Lower body of a 14.5 kg robotic mower, IP55, 20,000 a year. Datum: ground between the wheels; x left, y rear, z up (mm).
- Four gearmotors Ø42 × 110, inserted from outside: flanges 52 square × 4, outer faces x ±140, y ±142.5, z 100; screws on Ø56. Each wheel: 210 N up at x ±222, 130 N sideways at ground.
- Lid at z 150.
- Shell sleeves Ø10, sliding 8: (±128.5, −198.5), (±143, 198).
- Deck beneath, at the top of its 40 travel: flat rim Ø244 at z 66.5, dome Ø224 there and Ø186 at z 87; its Ø91 cup passes through, sealed by a bellows.
- Rods Ø8: x ±74, from z 91; deck stops z 100. Screw bearing 16 × 5: y 70, z 93. Tower feet: (±97, ±30), z 100.
- Board screws: x 0, ±98; y −178, −83; z 128.
- Battery 135 × 50 × 75, from below: y 200, z 78; strap screws x ±81; hatch 220 × 86.
- Underside z 68: speaker Ø32, y 136, seated inside at z 79; sensor M12, y −157; M4 contacts x ±17, y −179, −165.

One deep moulding carries everything, so no joint lies below the lid except those that are sealed on purpose. PP-GF30 is light, stiff and indifferent to water. Walls are 3 mm with 1° of draft.

The wheel load sets the drive pads. It bends each flange joint with 210 × 0.086 + 13 = 31 N m, which pulls about 330 N on each of the two far screws. Each pad is therefore 16 mm deep with blind holes of 14 mm, and one or two gussets tie the side wall beside it to the floor. The pads face sideways, so four slides form them.

The floor rises in a dome over the deck, up to a collar of about Ø100 that the bellows grips. Bosses on the dome carry the rods, the bearing and the deck's lower stops. One rod seat is a slot with 0.4 mm of float each way, so that moulding error between the rods can't bind the deck.

The battery bay is a closed box open only downward, apart from a window for its leads. A 4 mm deep groove round the rim takes the lid's seal.

The model, in FreeCAD:

```python
"""Tub."""

import math
import FreeCAD as App
import Part
from FreeCAD import Vector

WALL = 3
DRAFT = 1
PILOT_3 = 2.3
PILOT_4 = 3.1
INSERT_4 = 5
FOAM_FITTED = 2
CORD, CORD_GROOVE = 1.5, 1.15  # O-rings, and the depth of their seats
WHEEL_D = 200
WHEELBASE = 285
AXLE_Z = WHEEL_D / 2
CORNERS = [(side, end * WHEELBASE / 2) for end in (-1, 1) for side in (1, -1)]  # front left, front right, rear left, rear right
DRIVE_X = 140
DRIVE_D = 42
FLANGE_T = 4
DRIVE_PCD = 56
DRIVE_SCREWS = [(DRIVE_PCD / 2 * math.cos(a), DRIVE_PCD / 2 * math.sin(a)) for a in map(math.radians, (45, 135, 225, 315))]
PAD_L, PAD_BORE, PAD_DRAFT = 16, DRIVE_D + 0.8, 0.5
DRIVE_CORD, DRIVE_CORD_GROOVE = 2, 1.55  # O-ring between flange and tub
TUB_W, TUB_L, TUB_R, TUB_Y, FLOOR_Z, RIM_Z = 247, 442, 30, 27.5, 68, 150
TUB_FRONT, TUB_BACK = TUB_Y - TUB_L / 2, TUB_Y + TUB_L / 2
GROOVE_W = 4.8
GROOVE_H = 4
LIP = 7.4
LID_SCREWS = ([(side * (TUB_W / 2 + 10), y) for side in (1, -1) for y in (-99, -33, 33, 99)] + [(x, TUB_FRONT - 10) for x in (-85, 0, 85)]
              + [(-122, 246.5), (0, TUB_BACK + 10), (122, 246.5)])
POSTS = [(side * x, y) for x, y in ((128.5, -198.5), (143, 198)) for side in (1, -1)]
POST_SLEEVE_D = 10
POST_GUIDE = 10
DECK_R, DECK_TOP_R, DECK_Z, COLLAR_R, COLLAR_Z = 113, 96, 88, 47, 101
PACK, PACK_Z = (135, 50, 75), 78
PACK_WINDOW = (72, 38, 4)
BAY_W, BAY_L, BAY_Y, BAY_TOP, LEDGE_W = PACK[0] + 4, PACK[1] + 4, 200, PACK_Z + PACK[2] + FOAM_FITTED, 184
STRAP_SCREWS = [(-81, 0), (81, 0)]
HATCH_SCREWS = [(side * 101, end * 17) for side in (1, -1) for end in (1, -1)] + [(0, -35.5), (0, 35.5)]
MAIN_Y = -131
MAIN_Z = 128
MAIN_SCREWS = [(x, y) for x in (-98, 0, 98) for y in (-47, 48)]
CONTACT_X = 17
CONTACT_Y = -179
CONTACT_PITCH = 14
CONTACT_HOLE = 4.2
SPEAKER_D, SPEAKER_Y, SPEAKER_Z, SPEAKER_RING, SPEAKER_SCREWS = 32, 136, 79, 26, [(-22, 0), (22, 0)]
GROUND_SENSOR = (0, -157)
GLAND_HOLE = 12.3
CUT_HIGH = 60
CUT_LOW = 20
ROD_D = 8
ROD_X = 74
ROD_Z = 91
ROD_FLOAT = 0.4
SLEEVE_Z = (142, 208)
BUSH_FLANGE = 2
LEAD_Y = 70
THRUST_OD = 16
THRUST_W = 5
THRUST_Z = 93
TOWER_Z = 100
TOWER_SCREWS = [(side * 97, end * 30) for side in (1, -1) for end in (1, -1)]


def polar(r, count):
    return [(r * math.cos(a), r * math.sin(a)) for a in (math.radians(360 * k / count) for k in range(count))]


def shifted(spots, x=0, y=0):
    return [(u + x, v + y) for u, v in spots]


def rounded(w, l, r, x=0, y=0, z=0):
    """The wire of a rectangle about (x, y), with corners of radius r."""
    u, v = w / 2 - r, l / 2 - r
    centres = [Vector(x + u, y + v, z), Vector(x - u, y + v, z), Vector(x - u, y - v, z), Vector(x + u, y - v, z)]
    if not r:
        return Part.makePolygon(centres + centres[:1])
    arcs = [Part.makeCircle(r, c, Vector(0, 0, 1), 90 * k, 90 * k + 90) for k, c in enumerate(centres)]
    edges = []
    for arc, following in zip(arcs, arcs[1:] + arcs[:1]):
        edges += [arc, Part.makeLine(arc.valueAt(arc.LastParameter), following.valueAt(following.FirstParameter))]
    return Part.Wire(edges)


def prism(plan, z0, z1, draft=0, edge=0):
    """The plan (w, l, r, x, y) stands at z0 and runs to z1, narrowing by the draft; edge rounds the far end."""
    w, l, r, x, y = plan
    inset = abs(z1 - z0) * math.tan(math.radians(draft))
    far = rounded(w - 2 * inset, l - 2 * inset, max(r - inset, 0), x, y, z1)
    solid = Part.makeLoft([rounded(w, l, r, x, y, z0), far], True, True)
    if edge:
        solid = solid.makeFillet(edge, [e for e in solid.Edges if all(abs(v.Z - z1) < 1e-3 for v in e.Vertexes)])
    return solid


def pins(spots, d, z0, z1, draft=0, place=App.Placement()):
    """Round solids, d across at z0 and narrowing to z1 by the draft."""
    height, way = abs(z1 - z0), Vector(0, 0, 1 if z1 > z0 else -1)
    solids = []
    for x, y in spots:
        base = Vector(x, y, z0)
        if draft:
            solid = Part.makeCone(d / 2, d / 2 - height * math.tan(math.radians(draft)), height, base, way)
        else:
            solid = Part.makeCylinder(d / 2, height, base, way)
        solids.append(solid.transformed(place.toMatrix()))
    return solids


def pilots(spots, d, z0, z1, place=App.Placement()):
    """Cored holes for thread-forming screws: drafted from z0, and d across at half their depth."""
    return pins(spots, d + 0.01 * abs(z1 - z0), z0, z1, 0.6, place)


def spun(profile):
    """A profile of (r, z) or (r, z, radius) revolved about Z."""
    spots = [Vector(c[0], 0, c[1]) for c in profile]
    edges, last = [], spots[0]
    for before, spot, after, corner in zip(spots, spots[1:], spots[2:] + spots[:1], profile[1:]):
        if corner[2:]:
            r = corner[2]
            back, on = (before - spot).normalize(), (after - spot).normalize()
            half = back.getAngle(on) / 2
            start, end = spot + back * (r / math.tan(half)), spot + on * (r / math.tan(half))
            middle = spot + (back + on).normalize() * (r / math.sin(half) - r)
            edges += [Part.makeLine(last, start), Part.Arc(start, middle, end).toShape()]
            last = end
        else:
            edges.append(Part.makeLine(last, spot))
            last = spot
    edges.append(Part.makeLine(last, spots[0]))
    return Part.Face(Part.Wire(edges)).revolve(Vector(0, 0, 0), Vector(0, 0, 1), 360)


def frame(spot, way):
    """A placement at the spot, with x along the way and z upright."""
    return App.Placement(spot, App.Rotation(Vector(0, 0, 1), math.degrees(math.atan2(way.y, way.x))))


def rib(a, b, z0, z1, t=2):
    """A drafted rib from a to b, rooted at z0."""
    way = Vector(*b) - Vector(*a)
    place = frame((Vector(*a) + Vector(*b)) * 0.5, way)
    return prism((way.Length, t, 0, 0, 0), z0, z1, 0.5).transformed(place.toMatrix())


def gusset(root, tip, z0, z1, t=2.4):
    """A triangular rib on a face at z0, which rises to z1 at its root."""
    way, slim = Vector(*tip) - Vector(*root), t - abs(z1 - z0) * math.tan(math.radians(1.2))
    ends = [Part.makePolygon([Vector(0, -w / 2, z), Vector(l, -w / 2, z), Vector(l, w / 2, z), Vector(0, w / 2, z), Vector(0, -w / 2, z)])
            for l, w, z in ((way.Length, t, z0), (1.5, slim, z1))]
    return Part.makeLoft(ends, True, True).transformed(frame(Vector(*root), way).toMatrix())


def tub_plan(more=0):
    return TUB_W + 2 * more, TUB_L + 2 * more, TUB_R + more, 0, TUB_Y


def drive_place(side, y):
    return App.Placement(Vector(side * DRIVE_X, y, AXLE_Z), App.Rotation(Vector(0, 1, 0), side * 90))


def drive_bore(side, y):
    return pins([(0, 0)], PAD_BORE, -FLANGE_T, -FLANGE_T - PAD_L - 2, PAD_DRAFT, drive_place(side, y))


def rod_seats():
    """Both rods are shut in between tub and tower. One is located; the other floats along the line between them, so that the carriage cannot bind."""
    slot = prism((ROD_D + 2 * ROD_FLOAT, ROD_D + 0.1, ROD_D / 2, -ROD_X, 0), TOWER_Z, ROD_Z)
    return pins([(ROD_X, 0)], ROD_D + 0.1, TOWER_Z, ROD_Z) + [slot]


def tub_room():
    return prism(tub_plan(-WALL), RIM_Z, FLOOR_Z + WALL, DRAFT, edge=2)


CONTACT_SCREWS = [(side * CONTACT_X, CONTACT_Y + k * CONTACT_PITCH) for side in (1, -1) for k in (0, 1)]
SPEAKER_HOLES = [(0, SPEAKER_Y), *shifted(polar(7, 6), y=SPEAKER_Y)]

floor, deck, rim = FLOOR_Z + WALL, DECK_Z + WALL, RIM_Z - GROOVE_H - WALL
pad_z, mains = -FLANGE_T, shifted(MAIN_SCREWS, y=MAIN_Y)

tub = prism(tub_plan(), RIM_Z, FLOOR_Z, DRAFT, edge=5)
pads = [
    Part.makeLoft([rounded(*tub_plan(more), z) for more, z in ((-1, rim - 0.6), (LIP - 0.15, rim), (LIP, RIM_Z))], True, True),
    pins(LID_SCREWS, 9, RIM_Z, RIM_Z - 16, DRAFT),
]
for x, y in POSTS:  # ears for the shell's posts
    root = Vector(math.copysign(TUB_W / 2 - TUB_R, x), max(y, TUB_FRONT + TUB_R), 0)
    ear = frame(Vector(x, y, 0), Vector(x, y, 0) - root)
    pads.append(prism((27, 23, 9, -2.5, 0), RIM_Z, RIM_Z - WALL, DRAFT).transformed(ear.toMatrix()))
    for across in (-8.5, 8.5):
        pads.append(gusset(*[ear.multVec(Vector(u, across, 0)) for u in (-22, 0)], RIM_Z - 1, RIM_Z - 32))
pads.append(pins(POSTS, POST_SLEEVE_D + 6.4, RIM_Z, RIM_Z - POST_GUIDE, DRAFT))
for side, y in CORNERS:  # pads for the drives
    pads.append(pins([(0, 0)], DRIVE_D + 9, pad_z - PAD_L, pad_z, DRAFT, drive_place(side, y)))
    pads.append(pins(DRIVE_SCREWS, 8.8, pad_z - PAD_L, pad_z, DRAFT, drive_place(side, y)))
for pad in pads:
    tub = tub.fuse(pad).removeSplitter()
tub = tub.cut(tub_room())

pads = []
for end in (-1, 1):  # ribs on the floor and beside the drives
    for side in (1, -1):
        for y in (WHEELBASE / 2 - 31, WHEELBASE / 2 + 31)[:1 if end > 0 else 2]:
            pads.append(gusset((side * 120.8, end * y), (side * 100, end * y), floor - 1, RIM_Z - 8))
        for x in (45, 75):
            pads.append(rib((side * x, end * 96), (side * x, -190.5 if end < 0 else 171), floor - 1, floor + 5))
pads += [
    spun([(0, FLOOR_Z + 1), (DECK_R + 3, FLOOR_Z + 1), (DECK_TOP_R + 1.4, deck, 6), (COLLAR_R + WALL, deck), (COLLAR_R + WALL - 0.2, COLLAR_Z), (0, COLLAR_Z)]),
    pins([(-ROD_X, 0), (ROD_X, 0)], 15, deck - 1, SLEEVE_Z[0] - BUSH_FLANGE - (CUT_HIGH - CUT_LOW), DRAFT),  # the lower end stops
    pins([(0, LEAD_Y)], THRUST_OD + 2 * WALL, deck - 1, THRUST_Z + THRUST_W, DRAFT),
    pins(TOWER_SCREWS, 9, FLOOR_Z + 6, TOWER_Z, DRAFT),
    pins(mains, 11, floor - 1, MAIN_Z, 2),
    prism((BAY_W + 2 * WALL, BAY_L + 2 * WALL, 7, 0, BAY_Y), FLOOR_Z, BAY_TOP + WALL, DRAFT, edge=4),
    prism((LEDGE_W + 2 * WALL, BAY_L + 2 * WALL - 4, 7, 0, BAY_Y), FLOOR_Z, PACK_Z + WALL, DRAFT),
    pins(shifted(STRAP_SCREWS, y=BAY_Y), 11, PACK_Z, PACK_Z + 12, DRAFT),
    pins(shifted(HATCH_SCREWS, y=BAY_Y), 11, FLOOR_Z, FLOOR_Z + 12, DRAFT),
    pins([(0, SPEAKER_Y)], SPEAKER_D, floor - 1, SPEAKER_Z, DRAFT),
    pins(shifted(SPEAKER_SCREWS, y=SPEAKER_Y), 7, floor - 1, SPEAKER_Z, DRAFT),
]
for pad in pads:
    tub = tub.fuse(pad).removeSplitter()

seat, top = THRUST_OD / 2 + 0.1, THRUST_Z + THRUST_W  # the ledge bears the outer ring only
thrust_seat = spun([(0, deck), (seat - 1.6, deck), (seat - 1.6, THRUST_Z), (seat, THRUST_Z), (seat, top - 0.6), (seat + 0.6, top), (0, top)])
# groove for the seal
groove = prism(tub_plan(GROOVE_W), RIM_Z, RIM_Z - GROOVE_H, DRAFT).cut(prism(tub_plan(0.1), RIM_Z - GROOVE_H, RIM_Z, DRAFT))
pockets = [
    spun([(0, FLOOR_Z), (DECK_R, FLOOR_Z), (DECK_TOP_R, DECK_Z, 3), (COLLAR_R + 0.3, DECK_Z), (COLLAR_R, COLLAR_Z), (0, COLLAR_Z)]),
    prism((BAY_W, BAY_L, 4, 0, BAY_Y), FLOOR_Z, BAY_TOP, DRAFT, edge=1),
    prism((LEDGE_W, BAY_L - 4, 4, 0, BAY_Y), FLOOR_Z, PACK_Z, DRAFT),
    prism((*PACK_WINDOW, 0, BAY_Y), BAY_TOP, BAY_TOP + WALL),
    pins(shifted(STRAP_SCREWS, y=BAY_Y), INSERT_4, PACK_Z, PACK_Z + 9.5),
    pins(shifted(HATCH_SCREWS, y=BAY_Y), INSERT_4, FLOOR_Z, FLOOR_Z + 9.5),
    pins(mains, 7, FLOOR_Z, MAIN_Z - 12, 2),
    pilots(mains, PILOT_3, MAIN_Z, MAIN_Z - 9.5),
    pilots(TOWER_SCREWS, PILOT_4, TOWER_Z, TOWER_Z - 14),
    rod_seats(),
    thrust_seat.translated(Vector(0, LEAD_Y, 0)),
    pins([GROUND_SENSOR], GLAND_HOLE, FLOOR_Z, floor),
    pins([(0, SPEAKER_Y)], SPEAKER_RING, SPEAKER_Z, floor, DRAFT),
    pins([(0, SPEAKER_Y)], SPEAKER_RING + 2 * CORD + 0.4, SPEAKER_Z, SPEAKER_Z - CORD_GROOVE),
    pilots(shifted(SPEAKER_SCREWS, y=SPEAKER_Y), PILOT_3, SPEAKER_Z, SPEAKER_Z - 8.8),
    pins(SPEAKER_HOLES, 3, FLOOR_Z, floor),
    pins(CONTACT_SCREWS, CONTACT_HOLE, FLOOR_Z, floor),
    pins(CONTACT_SCREWS, 7.8, FLOOR_Z, FLOOR_Z + CORD_GROOVE),
    groove,
    pilots(LID_SCREWS, PILOT_4, RIM_Z, RIM_Z - 14),
    pins(POSTS, POST_SLEEVE_D + 0.55, RIM_Z, RIM_Z - POST_GUIDE, 0.5),
]
for side, y in CORNERS:
    pockets.append(drive_bore(side, y))
    pockets.append(pins([(0, 0)], DRIVE_D + 2.7 * DRIVE_CORD, pad_z, pad_z - DRIVE_CORD_GROOVE, place=drive_place(side, y)))
    pockets.append(pilots(DRIVE_SCREWS, PILOT_4, pad_z, pad_z - 14, drive_place(side, y)))
for pocket in pockets:
    tub = tub.cut(pocket)

result = tub.removeSplitter()
Part.show(result)
```
